- Joins a robot's rotating wrist hub to the fork in front of it, and supports a 20 mm drive shaft on the common axis.
- Datum: the hub's front face, levels counted forward.
- Hub: 50 mm bore; eight M5 screws on a 64 mm circle pass through it into a reducer.
- A seal ring, 80 mm inside and 95 mm outside, surrounds the hub and stands 0.02 mm proud of its front face. The collar clamps it, and through it the inner ring of the wrist's bearing.
- Fork: rear face at 30 mm, 50 mm bore, four M6 screws at the corners of 100 × 40 mm.
- A standing cap surrounds the joint up to 9 mm, with a 110 mm bore.
- Shaft: ball bearing 20 × 32 × 7 at 36 to 43 mm; oil seal 20 × 35 × 7 at −5 to 2 mm.
- A gauge pin feels for the zero position radially at 4 mm, in line with the middle of a 100 mm side of the fork's screw pattern.
- Loads: 400 N m tilting, 137 N m torque.
- One per robot, 300 a year.

Hub, fork and shaft must share one axis, so this is a turned piece in 6061-T6. A 49.97 mm spigot at each end enters the 50 mm bores, 5 mm long in the hub and 15 mm in the fork. The front spigot also houses the bearing in a 32 mm seat, and the seal sits at the rear in a 35 mm one.

Inside the cap the body is 107 mm across, 1.5 mm clear all round. It widens to 125 mm only from 10 mm on, 1 mm in front of the cap, because the threads for the fork's M6 screws lie 54 mm from the axis.

The eight M5 heads are sunk 12 mm below the fork's face. At about 9 kN each they hold 72 kN × 0.15 × 32 mm = 346 N m by friction, against 137. A shallow drilled notch in the 107 mm surface marks zero for the gauge pin.

CAD program (CadQuery, mm):

```python
"""Wrist collar. Z runs forward along the axis; the hub's front face, level 0 in the brief, lies at z = -258."""

import math
import cadquery as cq

LEAD = 0.5  # lead-in chamfer of seats, spigots and shaft ends
SLIP = 0.03  # play of a spigot or sliding shaft

FORK_REAR = -228
A5_CROSS = -180
MITRE_BACK = 33
SHIM = 2  # between a mitre gear and its bearing; picked in steps of 0.05 to set the mounting distance
GEAR_BEARING = MITRE_BACK + SHIM
CAP_FRONT = -249
HUB_FACE = -258
HUB_BORE = 50
COLLAR_BEARING, COLLAR_REAR = A5_CROSS - GEAR_BEARING - 7, HUB_FACE - 5  # bearing 6804
COLLAR_FRONT = -213
MIDDLE_SEAL = (20, 35, 7)

spigot = (HUB_BORE - SLIP) / 2
hub = 107 / 2
flange = 125 / 2
seal = MIDDLE_SEAL[1] / 2
bore = 29 / 2
bearing = 32 / 2

COLLAR_OUTSIDE = [
    (spigot - LEAD, COLLAR_REAR),
    (spigot, COLLAR_REAR + LEAD),
    (spigot, HUB_FACE),
    (hub - LEAD, HUB_FACE),
    (hub, HUB_FACE + LEAD),
    (hub, CAP_FRONT + 1),
    (flange - 1, CAP_FRONT + 1),
    (flange, CAP_FRONT + 2),
    (flange, FORK_REAR - 1),
    (flange - 1, FORK_REAR),
    (spigot, FORK_REAR),
    (spigot, COLLAR_FRONT - LEAD),
    (spigot - LEAD, COLLAR_FRONT),
]
COLLAR_INSIDE = [
    (seal + LEAD, COLLAR_REAR),
    (seal, COLLAR_REAR + LEAD),
    (seal, COLLAR_REAR + MIDDLE_SEAL[2]),
    (bore, COLLAR_REAR + MIDDLE_SEAL[2]),
    (bore, COLLAR_BEARING),
    (bearing, COLLAR_BEARING),
    (bearing, COLLAR_FRONT - LEAD),
    (bearing + LEAD, COLLAR_FRONT),
]

collar = (
    cq.Workplane("XZ")
    .polyline(COLLAR_OUTSIDE + COLLAR_INSIDE[::-1])
    .close()
    .revolve(360, (0, 0, 0), (0, 1, 0))
)

# Counterbored M5 clearance holes for the A4 reducer's output
collar = (
    collar.copyWorkplane(cq.Workplane("XY", origin=(0, 0, FORK_REAR)))
    .polarArray(32, 22.5, 360, 8)
    .cboreHole(5.5, 10, 12, FORK_REAR - HUB_FACE)
)

# M6 taps for the fork bolts, 16.5 deep, with the core drilled two pitches deeper
tap = (
    cq.Workplane("XZ")
    .polyline([
        (0, 0),
        (3, 0),
        (3, -16.5),
        (2.5, -16.5),
        (2.5, -18.5),
        (0, -18.5 - 2.5 * math.tan(math.radians(20))),
    ])
    .close()
    .revolve(360, (0, 0, 0), (0, 1, 0))
)
for x in (-50, 50):
    for y in (-20, 20):
        collar = collar.cut(tap.translate((x, y, FORK_REAR)))

# The V that a gauge cartridge's pin drops into
notch = (
    cq.Workplane("XY", origin=(0, -hub, -254))
    .polyline([(0, 0), (2, 0), (2, 0.8), (0, 0.8 + 2 * math.tan(math.radians(31)))])
    .close()
    .revolve(360, (0, 0, 0), (0, 1, 0))
)

result = collar.cut(notch)
```
